This wall closes the back of a dredging robot's dry hull, which goes down to 10 m of water. Heights are from the ground, y from the middle.

The floor's underside is at 290. The side walls' inner faces stand at y ±280 up to 390, then lean inward at 44 degrees to y ±195. A lid rim 390 wide lies across the top with its underside at 467.

These must pass through, each with spanner room: four M26 × 1.5 hose unions, one M16 × 1.5 union, an M26 relief valve, an M16 power socket and two M16 lamp glands. Their places are free. Two 20 mm lifting bosses sit at y ±163, height 453, and take up to 2 kN each.

Outside, a hose tray has its floor at 345 and feet beyond y ±200. Lamp feet cover y 121 to 221 between heights 404 and 440 on both sides. We build 40 a year.

Water pressure of 0.1 MPa acts on a field about 177 mm high and much wider. In 6 mm plate that gives roughly 0.75 × 0.1 × 177² / 6² = 65 MPa, and S355 leaves room for the peaks beside the holes and for the lifting bosses. The plate is laser cut with all eleven holes, which keeps the ports in register without a drilling jig.

The outline follows the insides of the side walls, with a 6 mm radius at their bend, so it seals with one continuous weld. The top edge passes under the rim, and two small corners run up beside it.

The ports lie in two rows. Three unions, the relief valve and both lamp glands sit near height 378, above the tray's floor and below the lamp feet. Two hoses and the power socket use the free middle at 425 to 445. The closest pair, a union and a gland, is 43 mm apart, which leaves about 10 mm between their nuts. Holes are 0.5 mm over the thread, and 20.3 mm for the bosses.

The model, in build123d:

```python
"""Hull rear wall."""

import math
from build123d import *

SIDES = (-1, 1)  # left, right
LID_L, LID_W, LID_T, LID_TOP, GASKET_T = 600, 390, 6, 495, 2
GASKET_SQUEEZE = 0.3
RIM_T = 20
RIM_TOP = LID_TOP - LID_T - GASKET_T + GASKET_SQUEEZE
HULL_T, HULL_R, HULL_IN, FLOOR_Z, SHOULDER_Z, SHOULDER_LEAN, REAR_T = 5, 6, 280, 290, 390, 44, 6
REAR_EYE_Y = 163
REAR_EYE_Z = 453
EYE_BOSS_D = 20
LARGE = 26
SMALL = 16
REAR_PORTS = {"pump feed": (-88, 445, LARGE), "pump return": (75, 440, LARGE), "valve return": (135, 378, LARGE), "valve feed": (-30, 378, LARGE),
    "drain": (40, 378, SMALL)}
REAR_GLANDS, TETHER_SOCKET = [(-178, 378), (178, 378)], (0, 425)
HULL_VALVE = (-120, 374)


def outline(*corners, bevel=False):
    """A face through corners (x, y) or (x, y, size); the size is a radius, or with bevel a chamfer."""
    points, edges, ends = [Vector(*c[:2]) for c in corners], [], []
    for k, (corner, here) in enumerate(zip(corners, points)):
        back, on = (points[k - 1] - here).normalized(), (points[(k + 1) % len(points)] - here).normalized()
        size, half = corner[2] if len(corner) > 2 else 0, math.radians(back.get_angle(on)) / 2
        reach = size if bevel else size / math.tan(half)
        ends.append((here + back * reach, here + on * reach))
        if size:
            crown = here + (back + on).normalized() * (size / math.sin(half) - size)
            edges.append(Edge.make_line(*ends[-1]) if bevel else Edge.make_three_point_arc(ends[-1][0], crown, ends[-1][1]))
    edges += [Edge.make_line(a[1], b[0]) for a, b in zip(ends, ends[1:] + ends[:1]) if (a[1] - b[0]).length > 1e-5]
    face = Face(Wire.combine(edges, 1e-4)[0])
    return face if face.normal_at().Z > 0 else -face


def bend(plane, a, b, angle, t, r):
    """The bend on the edge a to b of a sheet that stands t high on plane, and the plane of its flange.
    The flange lies left of the edge, with x along it from a; a positive angle folds up."""
    start, end = plane.from_local_coords(a), plane.from_local_coords(b)
    root, length = Plane(start, end - start, plane.z_dir), (end - start).length
    axis = Axis(root.from_local_coords((0, 0, t + r if angle > 0 else -r)), root.x_dir * math.copysign(1, angle))
    section = Face(Wire.make_polygon([root.from_local_coords(p) for p in ((0, 0, 0), (length, 0, 0), (length, 0, t), (0, 0, t))]))
    turn = lambda v: v.rotate(Axis((0, 0, 0), axis.direction), abs(angle))
    return Solid.revolve(section, abs(angle), axis), Plane(axis.position + turn(start - axis.position), root.x_dir, turn(root.z_dir))


SIDE_PLANE = Plane.XZ.offset(HULL_IN)
SIDE_KNEE, SHOULDER = bend(SIDE_PLANE, (-66, SHOULDER_Z), (LID_L, SHOULDER_Z), -SHOULDER_LEAN, HULL_T, HULL_R)
SHOULDER_L = (-SHOULDER.origin.Y - LID_W / 2) / math.sin(math.radians(SHOULDER_LEAN))
SHOULDER_TOP = SHOULDER.from_local_coords((0, SHOULDER_L)).Z
REAR = Plane((LID_L, 0, 0), (0, 1, 0), (1, 0, 0))

fold = SHOULDER_Z + HULL_R * math.tan(math.radians(SHOULDER_LEAN / 2))
edge = [(HULL_IN, FLOOR_Z), (HULL_IN, fold, HULL_R), (LID_W / 2, SHOULDER_TOP), (LID_W / 2, RIM_TOP - RIM_T)]
with BuildPart() as wall:
    with BuildSketch(REAR):
        add(outline(*edge, *[(-c[0], *c[1:]) for c in reversed(edge)]))
        for y, z, d in [*REAR_PORTS.values(), *[(*p, SMALL) for p in (*REAR_GLANDS, TETHER_SOCKET)], (*HULL_VALVE, LARGE),
            *[(side * REAR_EYE_Y, REAR_EYE_Z, EYE_BOSS_D - 0.2) for side in SIDES]]:
            with Locations((y, z)):
                Circle(d / 2 + 0.25, mode=Mode.SUBTRACT)
    extrude(amount=-REAR_T)

result = wall.part
```
